A bright trim band goes round the plastic collar of a glass kettle and covers eight adhesive-filled holes 3 mm above the lower edge of its seat. The seat has a radius of 53 mm, is 25.5 mm high and lies between lips 0.5 mm proud; at the front a V-shaped spout grows out of it, starting 9 mm above that edge and reaching widths of 22 mm at 17 mm and 40 mm at the top. At the back the handle covers 13.5 mm to either side of centre up to 16 mm above the edge and narrows to an arch higher up, and behind it there is free room out to a radius of 58 mm, between 10.3 and 12 mm from centre. Steam and splashes are constant, and 200,000 bands are needed a year.

Stainless steel 304 resists the steam, and strip of 0.5 mm fills the seat flush with its lips. The band is 25.2 mm high, which leaves 0.3 mm of play.

For the spout I cut a V from the upper edge, 43 mm wide at the top and starting 6.5 mm up, with a 2 mm radius at its point. It clears the spout by about 0.7 mm on each side at mid-height and leaves the row of holes covered.

The collar is solid behind the band, so the ends fold outward, into the free room behind the handle. Their legs reach a radius of about 55.6 mm. Above 16 mm the handle narrows and would no longer hide them, so there the strip has no fold. Nor can it stop where the folds begin, 12.4 mm from centre: at the band's top edge the handle's arch covers only 9.6 mm, and a corner of bare seat nearly 3 mm wide would show on each side. From 17 mm up, above the collar's screw bosses, the strip therefore runs on 4 mm further along the seat and ends 8.5 mm from centre, about 1 mm under the arch. A 1 mm slit, twice the strip's thickness so that its punch lasts, parts this tongue from the fold below, and the handle hides it. Notch and ends are stamped flat, then the strip is rolled and polished.

The model, in OpenSCAD:

```openscad
// Neck band.

$fn = 96;

BAND_T = 0.5;
HOOK_FLAT = 1;
HOOK_R = 0.6;
HOOK_LEG = 1.5;
NECK_HOOK_H = 16;
NECK_BAND_GAP = 13.5;
TONGUE_GAP = 9.2;  // degrees from +x to the end of the strip above the folds
SLIT = 1;  // between the strip's end and the fold
BAND_PLAY = 0.3;  // a band is so much narrower than its seat
COLLAR_R = 53.5;
NECK_BAND_Z = 187;
NECK_BAND_H = 25.5;
NECK_SEAT_R = COLLAR_R - BAND_T;
NOTCH_W = 43;
NOTCH_Z = 193.5;
NOTCH_R = 2;

FOLD_R = COLLAR_R + HOOK_R;  // where the folds end and the legs begin
TIP_R = FOLD_R + HOOK_LEG;
LEG_OUT = HOOK_FLAT + HOOK_R;  // the two faces of a leg
LEG_IN = LEG_OUT + BAND_T;

eps = 0.01;

function polar(r, angle) = [r * cos(angle), r * sin(angle)];

// the gap around +x, up to an angle on either side
module gap(angle) {
    polygon([[0, 0], polar(2 * COLLAR_R, -angle), polar(2 * COLLAR_R, angle)]);
}

// an open ring of strip, whose ends run on above the folds to end under the handle's arch
module band() {
    difference() {
        linear_extrude(NECK_BAND_H - BAND_PLAY)
            difference() {
                circle(COLLAR_R, $fn = 360);
                circle(NECK_SEAT_R, $fn = 360);
                gap(TONGUE_GAP);
            }
        translate([0, 0, -eps])
            linear_extrude(NECK_HOOK_H + SLIT + eps)
                gap(NECK_BAND_GAP);
    }
}

// an end of the strip, folded outward
module hook() {
    center = [FOLD_R, -HOOK_FLAT];
    rotate(NECK_BAND_GAP)
        linear_extrude(NECK_HOOK_H)
            polygon(concat(
                [[NECK_SEAT_R, eps]],
                [for (a = [180:5:270]) center + polar(HOOK_R + BAND_T, a)],
                [[TIP_R, -LEG_IN], [TIP_R, -LEG_OUT]],
                [for (a = [270:-5:180]) center + polar(HOOK_R, a)],
                [[COLLAR_R, eps]]
            ));
}

// for the spout
module notch() {
    bottom = NOTCH_Z - NECK_BAND_Z;
    slant = atan2(NOTCH_W / 2, NECK_BAND_H - bottom);  // of its sides, from the vertical
    center = [0, bottom + NOTCH_R / sin(slant)];
    translate([-COLLAR_R - 1, 0, 0])
        rotate([90, 0, 90])
            linear_extrude(10)
                polygon(concat(
                    [[-NOTCH_W / 2, NECK_BAND_H]],
                    [for (i = [-12:12]) center + polar(NOTCH_R, 270 + i / 12 * (90 - slant))],
                    [[NOTCH_W / 2, NECK_BAND_H]]
                ));
}

difference() {
    union() {
        band();
        // the ends are folded only below the handle's hood
        hook();
        mirror([0, 1, 0]) hook();
    }
    notch();
}
```
